A sewing machine's upper feed dog hangs from a vertical bar that bobs up and down in the head at each stitch.

Heights are from the lower end of the lower guide bush.
- Guide bushes: 10.00 mm bore, 24 mm long, at 0 to 24 mm and 160 to 184 mm. The bar should fill both throughout its travel.
- Travel: 17 mm in all.
- With the bar 8 mm below its top position, a block that carries the dog is held on it at 61 mm and a lifting yoke at about 104 mm. Both have 10 mm bores and set screws. The forked end of a neighbouring slide, 10.2 mm wide, also runs along the bar.
- A spring presses the yoke down with up to 80 N. The lifting lever pushes it up with about 120 N, 10 mm to one side of the axis.
- Up to 1,400 strokes a minute, fibre dust, oil by can.
- 300 bars a year.

The bar rubs in two bushes and a fork all day, so its surface should be hard and fine. Hardened shafting comes that way: it is cut to length and ground to 9.96 mm, for 0.04 mm of play in the bushes.

Length follows from the travel. The bushes span 184 mm and the bar moves 17 mm, so 201 mm just fills both at each end; I make it 204 mm, which leaves a little over.

The off-centre lift bends it with 120 x 10 = 1,200 Nmm. On a section modulus of 97 mm³ that is 12 MPa, so 10 mm is ample.

I leave the bar plain. Block and yoke can then be set to any height when the dog is adjusted, and no edge runs into a bush. The ends have 0.6 mm chamfers to enter the bushes.

The model, in CadQuery:

```python
"""Feed presser bar."""

import cadquery as cq

RUN = 0.04
BAR_D = 10


def shaft(d, length):
    """A ground shaft from z = -length up to 0."""
    return (
        cq.Workplane("XY")
        .workplane(offset=-length)
        .circle((d - RUN) / 2)
        .extrude(length)
        .faces("<Z or >Z")
        .edges()
        .chamfer(0.6)
    )


result = shaft(BAR_D, 204)
```
